Some seized nuts have no room for a tool in line with the bolt. This coil lets the handpiece come in from the side, square to the bolt.

- It takes nuts up to 27.7 mm across corners, whose axis lies across the legs and in their plane.
- Its two legs plug into parallel bores, 4.5 mm across, 20 deep and 17 apart, 4.5 behind the handpiece's nose. They may be pressed to that spacing by hand.
- Braided sleeving with a 4.1 mm bore, 6.5 outside, covers everything but the plugged ends and is threaded on first.
- Heat-shrink tube binds each end of the sleeving to the rod. It starts 15 mm from the tip, and its first 3 mm grip the copper itself.
- The turns begin 150 mm or more from the nose.
- It carries 208 A at 41 kHz for up to 25 s from cold and cools in air.
- Yearly quantity: 3,000.

To meet a bolt from the side, the turns must lie across the legs. I wind 4 mm ETP copper rod, already in its braid, into nearly four turns at a radius of 18 mm. This leaves 29.5 mm inside the sleeve. The pitch of 7 keeps neighbouring sleeves apart.

If the legs ran straight into the turns they would meet them at the edge, and the coil would hang to one side. A 63 degree crank of 10 mm radius in each leg brings the coil's middle into the legs' plane, so the user aims the handpiece straight at the nut.

The turns advance 27 mm across the legs, so the legs come out 27 apart and not 17. I leave them parallel. Over some 180 mm of free length, a few newtons press each one in by 5 mm, and the soft copper takes part of that as a set.

The turns start about 185 mm from the nose. Both tips are bare for 15 mm and chamfered.

The model, in FreeCAD:

```python
"""Side coil. The origin is the tip of one leg, which runs along x to the turns; the other leg lies 27 toward -y. Plugged in, the handpiece's nose is at about x = 21."""

import FreeCAD as App
import Part
from FreeCAD import Vector

ROD_D = 4
ROD_CHAMFER = 0.8
BARE = 15
CUFF_NOSE = 3
COIL_R, COIL_PITCH, COIL_TURNS = 18, 7, 4
SIDE_LEGS = (182, 185)
SIDE_CRANK = 63
SIDE_SKEW = 7
LEG_END = BARE + CUFF_NOSE
SIDE_COIL = [("FEED", LEG_END + SIDE_LEGS[0]), ("TURN", -90), ("BEND", SIDE_CRANK, 10), ("FEED", 3.5), ("TURN", 180 - SIDE_SKEW), ("BEND", 360 * COIL_TURNS - 180 + 2 * SIDE_CRANK, COIL_R, COIL_PITCH),
             ("FEED", 3.5), ("TURN", 180 + SIDE_SKEW), ("BEND", SIDE_CRANK, 10), ("FEED", SIDE_LEGS[1] + LEG_END)]


def spline(points, start, end):
    """A smooth cubic curve through evenly spaced points, with unit tangents at its ends."""
    steps = len(points) - 1
    step = points[0].distanceToPoint(points[1])
    poles = [points[0], points[0] + start * (step / 3), *points[1:-1], points[-1] - end * (step / 3), points[-1]]
    # Each pass moves the inner poles closer to where the curve meets every point
    for _ in range(40):
        for i in range(1, steps):
            before = 1 / 4 if i == 1 else 1 / 6
            after = 1 / 4 if i == steps - 1 else 1 / 6
            poles[i + 1] = (points[i] - poles[i] * before - poles[i + 2] * after) * (1 / (1 - before - after))
    curve = Part.BSplineCurve()
    curve.buildFromPolesMultsKnots(poles, [4] + [1] * (steps - 1) + [4], [step * k for k in range(steps + 1)], False, 3)
    return curve


def rod_line(moves):
    """The centre line of a bent rod, an edge for each feed and bend. It starts along x and bends toward y until a TURN rolls that side about the rod; here the first bend goes toward -z."""
    at, way, side, edges = Vector(), Vector(1, 0, 0), Vector(0, 1, 0), []
    for move, size, *more in moves:
        if move == "TURN":
            side = App.Rotation(way, size).multVec(side)
            continue
        if move == "FEED":
            points = [at, at + way * size]
            edges.append(Part.LineSegment(*points).toShape())
        else:
            radius, pitch = (*more, 0)[:2]
            axis, steps = way.cross(side), round(size / 22.5) if pitch else 2
            points = [at + (side - App.Rotation(axis, size * k / steps).multVec(side)) * radius + axis * (pitch * size * k / steps / 360) for k in range(steps + 1)]
            turn = App.Rotation(axis, size)
            curve = spline(points, way, turn.multVec(way)) if pitch else Part.Arc(*points)
            edges.append(curve.toShape())
            way, side = turn.multVec(way), turn.multVec(side)
        at = points[-1]
    return edges


def strand(edges, d):
    """A rod along a centre line."""
    start = edges[0]
    profile = Part.Wire(Part.makeCircle(d / 2, start.valueAt(start.FirstParameter), start.tangentAt(start.FirstParameter)))
    pipe = Part.BRepOffsetAPI.MakePipeShell(Part.Wire(edges))
    pipe.setFrenetMode(False)
    pipe.add(profile)
    pipe.build()
    pipe.makeSolid()
    return pipe.shape()


moves = SIDE_COIL

rod = strand(rod_line(moves), ROD_D)
end_edges = [e for f in rod.Faces if isinstance(f.Surface, Part.Plane) for e in f.Edges]
rod = rod.makeChamfer(ROD_CHAMFER, end_edges)

result = rod
Part.show(result)
```
